Background: a tabletop humanoid's head is a servo standing upside down. Its horn stays fixed to the torso while the case turns. This part holds that horn and ties the two shoulder mounts together. We need 1,000 a year, painted white, for dry rooms.

Measured from the centre of the horn's face, x across, y fore and aft, z up, in mm:

- Horn: 20 diameter, four pilot holes for 2 mm screws on a 14 circle, set at 45° to x. The head of its centre screw, 5.6 across, stands 2.4 below the face. Torque about z is up to 1.67 N m.
- Shoulder mounts: flat tops at z = +6, each with two M2 screws at x = ±53.6, y = ±7.5. Their outer faces are at x = ±58.8.
- Shoulder servos lie below, their cases 20 wide in y and up to z = -6.5. Their lead grommets rise to z = -2 at x = ±25.5, and each lead, with its 7.8 x 2.5 plug, must come up past this part.
- Torso walls stand at y = ±20.
- The head's case turns above, from z = +7.2 up, and reaches 31 from the axis.

The horn's seat lies 6 mm below the mount tops, and the part spans 118 mm between the mounts' outer faces. One strip of 1.52 mm 5052-H32, 22.5 mm wide, does both jobs if it steps up near each end. At 1,000 a year I laser it and form each step on the brake in a sliding tool.

The grommets end 2 mm under the horn's face, so the sheet passes above them with about 0.5 mm to spare. An 11 x 9 mm window over each lets the lead rise straight out and passes its plug.

A flat strip with windows would be limp, so a lip is folded down along each side, 6.2 mm deep and 76 mm long. The lips stay well inside the torso walls.

The horn screws run in close 2.2 mm holes, because they drive the head: 1.67 / (4 x 0.007) = 60 N each at stall. The mount screws get 2.4 mm. A 2.5 x 9 mm slot lies 3.2 mm inboard of each pair; nothing passes through it, and it can be left out.

The part in FreeCAD (millimetres):

```python
"""Neck plate. Carries the head's horn between two lips, and steps up over each shoulder mount.

z = 0 is the sheet's underside, 1.52 below the horn's face.
"""

from math import cos, radians
import FreeCAD as App
import Part
from FreeCAD import Vector

SHEET = 1.52  # 0.060 inch stock
BEND_R = 1.52
OUTER_R = SHEET + BEND_R
CORNER_R = 1.5
SCREW_HOLE = 2.4  # clearance for 2 mm screws
DISC_HOLE = 2.2  # close fit, for the horn's screws: 2.08 when painted
CASE_HIGH = 40.5
CASE_FACE = CASE_HIGH / 2
HORN_FACE = CASE_FACE + 7.2
DISC_CIRCLE = 14
GROMMET_Z = -11.5
STRIP = 22.5
CENTRE_HOLE = 8
WEB_PITCH = DISC_CIRCLE * cos(radians(45))
WEB_HOLES = [(x * WEB_PITCH / 2, y * WEB_PITCH / 2) for x in (-1, 1) for y in (-1, 1)]
SHOULDER_X = 64.5
MOUNT_X = SHOULDER_X - HORN_FACE + CASE_FACE + SHEET
STEP_X = 43
STEP_HIGH = 7.5
DECK_LIP, DECK_LIP_LONG = 6.2, 76
TOP_SCREWS = [(x * 53.6, y) for x in (-1, 1) for y in (-7.5, 7.5)]
TOP_SLOT_X, TOP_SLOT = 50.4, (2.5, 9)
LEAD_X = SHOULDER_X - HORN_FACE + GROMMET_Z
LEAD_HOLE = (11, 9)  # passes a servo plug


def toward(angle):
    """The base face, with x turned toward one of its edges."""
    return App.Placement(Vector(0, 0, 0), App.Rotation(Vector(0, 0, 1), angle))


def fold(face, reach, angle, span):
    """Bends the sheet on a face at x = reach, over a span (y from, y to); gives the bend and the placement of the face beyond it."""
    start, end = span
    section = Part.Face(Part.makePolygon([
        Vector(reach, start, 0),
        Vector(reach, end, 0),
        Vector(reach, end, SHEET),
        Vector(reach, start, SHEET),
        Vector(reach, start, 0),
    ]))
    rise = OUTER_R if angle > 0 else -BEND_R
    axis = Vector(0, -1, 0) if angle > 0 else Vector(0, 1, 0)
    bend = section.revolve(Vector(reach, 0, rise), axis, abs(angle))
    turn = App.Placement(Vector(reach, 0, rise), App.Rotation(Vector(0, 1, 0), -angle))
    beyond = face * turn * App.Placement(Vector(0, 0, -rise), App.Rotation())
    return bend.transformed(face.toMatrix()), beyond


def tongue(long, wide, radius=CORNER_R):
    """A flange from x = 0, with its two free corners rounded."""
    flange = Part.makeBox(long, wide, SHEET, Vector(0, -wide / 2, 0))
    corners = [e for e in flange.Edges
               if e.CenterOfMass.x > long - 1e-4 and abs(e.CenterOfMass.z - SHEET / 2) < 1e-4]
    return flange.makeFillet(radius, corners)


def holes(points, d=SCREW_HOLE):
    """Cutters for round holes through the sheet."""
    return [Part.makeCylinder(d / 2, SHEET + 2, Vector(x, y, -1)) for x, y in points]


def slot(x, long, wide, radius):
    """Cutter for a rounded rectangle through the sheet, centred at x."""
    block = Part.makeBox(long, wide, SHEET + 2, Vector(x - long / 2, -wide / 2, -1))
    corners = [e for e in block.Edges if abs(e.CenterOfMass.z - SHEET / 2) < 1e-4]
    # only the four upright edges have their centres at mid height
    return block.makeFillet(radius, corners)


flat, span = STEP_X - BEND_R, (-STRIP / 2, STRIP / 2)
riser, start = STEP_HIGH - OUTER_R - BEND_R, STEP_X + OUTER_R

web = Part.makeBox(2 * flat, STRIP, SHEET, Vector(-flat, -STRIP / 2, 0))
web = web.cut(
    holes([(0, 0)], CENTRE_HOLE)
    + holes(WEB_HOLES, DISC_HOLE)
    + [slot(x, *LEAD_HOLE, 3) for x in (-LEAD_X, LEAD_X)]
)

parts = []
for side in (90, -90):
    bend, face = fold(toward(side), STRIP / 2, -90, (-DECK_LIP_LONG / 2, DECK_LIP_LONG / 2))
    lip = tongue(DECK_LIP - OUTER_R, DECK_LIP_LONG)
    parts += [bend, lip.transformed(face.toMatrix())]

mount = tongue(MOUNT_X - start, STRIP).cut(
    holes([(x - start, y) for x, y in TOP_SCREWS if x > 0])
    + [slot(TOP_SLOT_X - start, *TOP_SLOT, 0.8)]
)
for side in (0, 180):
    bend, step = fold(toward(side), flat, 90, span)
    wall = Part.makeBox(riser, STRIP, SHEET, Vector(0, -STRIP / 2, 0))
    parts += [bend, wall.transformed(step.toMatrix())]
    bend, face = fold(step, riser, -90, span)
    parts += [bend, mount.transformed(face.toMatrix())]

result = web.multiFuse(parts).removeSplitter()
Part.show(result)
```
